The canopy closes the top of a 32 g indoor drone. Datum: floor level midway between the four rotors, y to the tail, z up.

- Frame rim at z 21; half-width 4.7 at y −32, 10.1 at −14.5, 24.1 at ±2.6, 10.2 at 18, 4.5 at 35.3.
- Frame holes, 1.7 mm, open from below: (±4.1, −26.9), (±13.7, 0), (0, 24.8). Upper faces z 17.2, 18.5, 19.9; lower faces z 16.4, 16.4 (there with the belly cover under the frame), 19.1.
- Contents reach z 26.6.
- Button 5 × 7.7 at y 15.4; its 6.6 × 9.3 flange tops out at z 26.5 and needs 0.35 free rise.
- A status lamp inside must show at y −24.8.
- Nose piece with a round top, radius 4 about z 18.9.
- Sensor barrels, 3.8 mm with 4.6 mm shoulders, half sunk in the rim at both tips and the tail.

Craft height limit 35 mm. It may land on this part from 1 m. Colours change by batch. 100,000 a year.

Colours that change by batch mean paint, so I mould it in ABS, which paints well, with a 1 mm wall and 2.5° of draft on the sides. The back is vaulted with a raised spine, reaching about z 30, which clears the contents and stiffens the shell for a landing on its top.

Five posts come down to the frame's seats for 1.4 × 6 thread-forming screws from below. They get 3.9 to 5.2 mm of screw. Each post is cored right up to the skin, so no solid lump sinks under the paint. The price is core pins about eight diameters long at the nose. The post's wall is still about 1 mm at its root, as thick as the skin, where 0.6 mm is the usual limit, so as drawn a faint ring is likely to show round each post. Before it is made, the skin needs a groove 0.3 mm deep and 0.5 mm wide inside, round each root, and each core pin must reach 0.3 mm further, into the skin: together they bring the thick spot from about 1.25 mm down to 1.06 mm, where the groove alone would leave 1.18 mm.

The button opening is 5.4 × 8.1 mm, 0.2 mm clear all round. A collar inside guides the button and stops its flange after 0.35 mm of rise. The lamp shines through an oval slot round a small island on a lengthwise bar. Half-round seats in the rim close over the three sensor barrels.

The part in CadQuery (millimetres):

```python
"""Canopy."""

import math
import cadquery as cq

WALL = 0.8  # of the frame; the canopy has its own below
PLAY = 0.05  # round a piece that is trapped between two others
ROTOR_X = 27
GRILLE_TOP = 27.5
RIM_Z = 21
CANOPY_WALL = 1
CANOPY_DRAFT = 2.5
NOSE_Y, TAIL_Y, TIP_X = -32, 35.3, 24.1
OUTLINE = [
    [(4.7, NOSE_Y, 24.8, 4.1, -30.4, 0.1), (6.6, -29.6, 24.7, 4.8, -29, 0.1)],
    [(6.6, -29.6, 24.7, 4.8, -29, 0.1), (8, -24.4, 25.4, 5.8, -24.2, 0.1), (9.2, -19, 26.6, 6.9, -18.8, 0.1), (10.1, -14.5, 27.6, 8.8, -14.5, 0.05)],
    [(10.1, -14.5, 27.6, 8.8, -14.5, 0.05), (10.7, -11, 26.9, 9.4, -10, 0.05), (11.4, -7.5, 26, 10.6, -5.5, 0.1)],
    [(11.4, -7.5, 26, 10.6, -5.5, 0.1), (15.5, -5.9, 25.5, 14.6, -3.1, 0.1), (20, -4.2, 24.5, 19.2, -2.2, 0.1), (TIP_X, -2.6, 23.5, 22.6, -1.7, 0.1)],
    [(TIP_X, -2.6, 23.5, 22.6, -1.7, 0.1), (TIP_X, 2.6, 23.5, 22.6, 1.5, 0.15)],
    [(TIP_X, 2.6, 23.5, 22.6, 1.5, 0.15), (19.5, 4.4, 24.7, 18.4, 2.3, 0.2), (15.6, 6, 25.7, 14.3, 3.5, 0.2), (13.9, 7.4, 26, 11.8, 5.5, 0.2)],
    [(13.9, 7.4, 26, 11.8, 5.5, 0.2), (12.4, 11.4, 25.4, 9.6, 10.4, 0.3), (10.2, 18, 24, 7.3, 17.3, 0.4), (8.4, 23.3, 23.4, 5.9, 22.8, 0.4), (6.6, 29.5, 23.5, 4.7, 28.6, 0.3), (5.4, 34.4, 23.1, 3.9, 32.9, 0.2)],
    [(5.4, 34.4, 23.1, 3.9, 32.9, 0.2), (4.5, TAIL_Y, 23.2, 2.9, 33.9, 0.2)],
]
BACK, BACK_R = [(-36, 25.4), (-27, 27.5), (-18, 28.9), (-9, 29.6), (0, 29.4), (9, 28.7), (18, 27.5), (27, 26), (36, 24)], 62
SPINE, SPINE_R = [(-18, 28.5), (-9, 29.8), (0, 30.1), (9, 29.6), (18, 28.5), (27, 27), (36, 25)], 40
SPINE_FOOT = [(7.4, -15), (8.4, -4), (7.7, 6), (6.4, 16), (5.2, 23), (3.6, 26.1), (0, 27.4)]
LINE_FROM, LINE_TO, LINE_W, LINE_DEPTH = -3, 26, 0.45, 0.2
SLOT_Y, SLOT_L, SLOT_W, SLOT_GAP = -24.8, 6.1, 3.1, 0.8
BUTTON_Y = 15.4
BUTTON_L = 7.7
BUTTON_W = 5
BUTTON_R = 2.2
BUTTON_TOP = 29.6
BUTTON_PLAY = 0.2
BUTTON_SEAT = 26.5
BUTTON_LIFT = 0.35  # free room over its flange, so that no stack of tolerances holds the switch down
DECK_Z = 17.7
HULL_Z = 8
DECK_TOP = DECK_Z + WALL
FACE_W = 8
EYE_Z = 18.9
LED_FLANGE_T = 1
INSERT_D = 3.8
INSERT_PROUD = 0.2
INSERT_NECK, INSERT_SLEEVE_D, INSERT_L = 1.3, 4.6, 5.2
PILOT_D = 1.1
POST_D = 2.8
NOSE_SCREW, ARM_SCREW_X, TAIL_SCREW_Y = (4.1, -26.9), 13.7, 24.8
NOSE_SEAT = 16.4
TAIL_SEAT = 19.1
CANOPY_SCREWS = [*[(s * NOSE_SCREW[0], NOSE_SCREW[1], NOSE_SEAT + WALL) for s in (1, -1)],
                 *[(s * ARM_SCREW_X, 0, DECK_TOP) for s in (1, -1)], (0, TAIL_SCREW_Y, TAIL_SEAT + WALL)]
BOARD_Z = 22.3
BOARD_T = 0.8
BOARD_TOP = BOARD_Z + BOARD_T


def tan(degrees):
    return math.tan(math.radians(degrees))


INSERTS = [cq.Plane((s * (TIP_X + INSERT_PROUD), 0, RIM_Z), (0, 1, 0), (s, 0, 0)).location for s in (1, -1)] + [cq.Plane((0, TAIL_Y, RIM_Z), (1, 0, 0), (0, 1, 0)).location]


def turned(*points):
    """A ring or disc about z from its (r, z) section."""
    return cq.Workplane("XZ").polyline(points).close().revolve(360, (0, 0, 0), (0, 1, 0))


def inward(row):
    """The way into the body at one row of the outline, lengthened at corners so that walls stay even."""
    rows = [OUTLINE[0][0]] + [r for run in OUTLINE for r in run[1:]]
    path = [cq.Vector(-rows[0][0], NOSE_Y), *(cq.Vector(r[0], r[1]) for r in rows), cq.Vector(-rows[-1][0], TAIL_Y)]
    k = rows.index(row) + 1
    a, b = (cq.Vector(0, 0, 1).cross(q - p).normalized() for p, q in (path[k - 1:k + 1], path[k:k + 2]))
    return (a + b) * (1 / (1 + a.dot(b)))


def rail(point):
    """A closed, symmetric line round the body through point(row) for each row of the outline."""
    runs = [[point(row) for row in run] for run in OUTLINE]
    runs += [[cq.Vector(-p.x, p.y, p.z) for p in run[::-1]] for run in runs[::-1]]
    edges = []
    for run, after in zip(runs, runs[1:] + runs[:1]):
        edges.append(cq.Edge.makeSpline(run, parameters=list(range(len(run)))))
        if (after[0] - run[-1]).Length > 1e-6:
            edges.append(cq.Edge.makeSpline([run[-1], after[0]], parameters=[0, 1]))
    return cq.Wire.assembleEdges(edges)


def rim(inset, z):
    return rail(lambda row: cq.Vector(row[0], row[1], z) + inward(row) * inset)


def strip(*rails, ruled=False):
    """The four-sided faces of a skin through a row of rails, without any end caps."""
    return [f for f in cq.Solid.makeLoft(list(rails), ruled).Faces() if len(f.Edges()) <= 4]


def height(rows, radius, x, y):
    """The height of a vault over (x, y)."""
    (y0, z0), (y1, z1) = next((a, b) for a, b in zip(rows, rows[1:]) if y <= b[0])
    return z0 + (z1 - z0) * (y - y0) / (y1 - y0) - x * x / (2 * radius)


def vault(rows, radius, half, lower):
    """All that lies under a row of arcs."""
    sections = []
    for y, z in rows:
        top = z - lower
        side = top - radius + math.sqrt(radius**2 - half**2)
        sections.append(
            cq.Workplane("XZ", origin=(0, y, 0))
            .moveTo(-half, side)
            .threePointArc((0, top), (half, side))
            .lineTo(half, HULL_Z)
            .lineTo(-half, HULL_Z)
            .close()
            .val()
        )
    return cq.Workplane(obj=cq.Solid.makeLoft(sections))


def canopy_form(wall=0.0):
    """The canopy's outer body, or with a wall the room inside it: upright sides, a bevel, the vaulted back and the spine."""
    def shoulder(row):
        return cq.Vector(row[0], row[1], row[2] - 0.55 * wall) + inward(row) * (wall + (row[2] - RIM_Z) * tan(CANOPY_DRAFT))

    def bevel(row, share):
        low = shoulder(row)
        crest = cq.Vector(row[3], row[4], height(BACK, BACK_R, row[3], row[4]) - wall) + inward(row) * (0.4 * wall)
        share = share or 1 + 0.7 / (crest - low).Length
        return low + (crest - low) * share + cq.Vector(0, 0, row[5] * min(4 * share * (1 - share), 1) * (1 if share < 1 else 0.4))

    def spine_rail(inset, rise=0.0, z=None):
        foot = [cq.Vector(x, y) for x, y in SPINE_FOOT] + [cq.Vector(-x, y) for x, y in SPINE_FOOT[-2::-1]]
        ways = [cq.Vector(0, 0, 1).cross(foot[min(k + 1, len(foot) - 1)] - foot[max(k - 1, 0)]).normalized() for k in range(len(foot))]
        points = [p + w * (inset + 0.35 * wall) + cq.Vector(0, 0, z or height(BACK, BACK_R, p.x, p.y) + rise - wall) for p, w in zip(foot, ways)]
        steps = [sum((b - a).Length for a, b in zip(foot[:k], foot[1:])) for k in range(len(foot))]
        return cq.Wire.assembleEdges([cq.Edge.makeSpline(points, parameters=steps), cq.Edge.makeLine(points[-1], points[0])])

    sky, below = GRILLE_TOP + 6, bool(wall)
    base, shoulders, crests = rim(wall - below * tan(CANOPY_DRAFT), RIM_Z - below), rail(shoulder), rail(lambda row: bevel(row, 0))
    lid = rail(lambda row: cq.Vector(bevel(row, 0).x, bevel(row, 0).y, sky))
    faces = [
        cq.Face.makeFromWires(base),
        cq.Face.makeFromWires(lid),
        *strip(base, shoulders, ruled=True),
        *strip(shoulders, rail(lambda row: bevel(row, 0.6)), crests),
        *strip(crests, lid, ruled=True),
    ]
    sides = cq.Solid.makeSolid(cq.Shell.makeShell(faces)).fix()
    spine = cq.Solid.makeLoft([spine_rail(-0.4, z=BOARD_TOP), spine_rail(-0.4, -0.35), spine_rail(1.7, 1.5), spine_rail(1.7, z=sky)], True)
    back = cq.Workplane(obj=sides).intersect(vault(BACK, BACK_R, ROTOR_X, wall))
    return back.union(cq.Workplane(obj=spine).intersect(vault(SPINE, SPINE_R, ROTOR_X / 2, wall)))


def insert_seat():
    """The room for a sensor insert and its emitter's flange."""
    r, sleeve, end = INSERT_D / 2 + PLAY, INSERT_SLEEVE_D / 2 + PLAY, -INSERT_L - LED_FLANGE_T - PLAY
    return turned((0, 1), (r, 1), (r, PLAY - INSERT_NECK), (sleeve, PLAY - INSERT_NECK), (sleeve, end), (0, end))


def nose_arch():
    return cq.Workplane("XZ", origin=(0, NOSE_Y - 1, EYE_Z)).circle(FACE_W / 2 + PLAY).extrude(-3)


def lamp_slot():
    """The oval slot in the canopy's nose, down to the bar that carries its island."""
    slope = math.degrees(math.atan((height(BACK, BACK_R, 0, SLOT_Y + 2) - height(BACK, BACK_R, 0, SLOT_Y - 2)) / 4))
    bar = cq.Plane(cq.Location((0, SLOT_Y, height(BACK, BACK_R, 0, SLOT_Y) - 0.7), (1, 0, 0), slope))
    slot = (
        cq.Workplane("XY", origin=(0, SLOT_Y, BOARD_TOP + 2))
        .slot2D(SLOT_L, SLOT_W, 90)
        .slot2D(SLOT_L - 2 * SLOT_GAP, SLOT_W - 2 * SLOT_GAP, 90)
        .extrude(5)
        .cut(cq.Workplane(bar).workplane(offset=-2).box(CANOPY_WALL, SLOT_L + 2, 4))
    )
    return slot, bar


def button_outline(grow, z):
    """The button's rounded outline, grown all round, at a height."""
    outline = cq.Sketch().rect(BUTTON_W + 2 * grow, BUTTON_L + 2 * grow).vertices().fillet(BUTTON_R + grow)
    return cq.Workplane("XY", origin=(0, BUTTON_Y, z)).placeSketch(outline)


def make_canopy():
    slot, bar = lamp_slot()
    fittings = cq.Workplane()
    for x, y, foot in CANOPY_SCREWS:  # posts, cored right up to the skin so that it sinks less
        pilot, lean = PILOT_D / 2 + 0.02, (BUTTON_TOP - foot) * tan(0.55)
        post = turned((pilot + 0.15, foot), (POST_D / 2 - 0.2, foot), (POST_D / 2, foot + 0.3), (POST_D / 2 + lean, BUTTON_TOP), (pilot - lean, BUTTON_TOP), (pilot, foot + 0.3))
        fittings = fittings.union(post.translate((x, y, 0)))
    fittings = fittings.union(button_outline(1.2, BUTTON_SEAT + BUTTON_LIFT).extrude(4))  # the collar that guides the button
    under = cq.Workplane("XY", origin=(0, (NOSE_Y + TAIL_Y) / 2, HULL_Z)).box(2 * TIP_X, TAIL_Y - NOSE_Y, RIM_Z - 0.5 - HULL_Z, centered=(True, True, False))
    fittings = fittings.intersect(canopy_form(CANOPY_WALL / 2).union(under))

    canopy = (
        canopy_form()
        .cut(canopy_form(CANOPY_WALL))
        .union(fittings)
        .union(cq.Workplane(bar).workplane(offset=-CANOPY_WALL / 2).box(CANOPY_WALL, SLOT_L + 2, CANOPY_WALL))
        .cut(button_outline(BUTTON_PLAY, BUTTON_SEAT).extrude(4))
        .cut(button_outline(BUTTON_PLAY + 0.25, BUTTON_SEAT + BUTTON_LIFT).extrude(0.5, taper=35))  # a lead-in
    )
    line = (  # the centre line
        cq.Workplane("XY", origin=(0, (LINE_FROM + LINE_TO) / 2, RIM_Z))
        .box(LINE_W, LINE_TO - LINE_FROM, 12, centered=(True, True, False))
        .cut(vault(SPINE, SPINE_R, ROTOR_X / 2, LINE_DEPTH))
    )
    canopy = canopy.cut(line).cut(slot).cut(nose_arch())
    seat = insert_seat().val()
    for place in INSERTS:
        canopy = canopy.cut(cq.Workplane(obj=seat.moved(place)))
    return canopy


result = make_canopy()
```
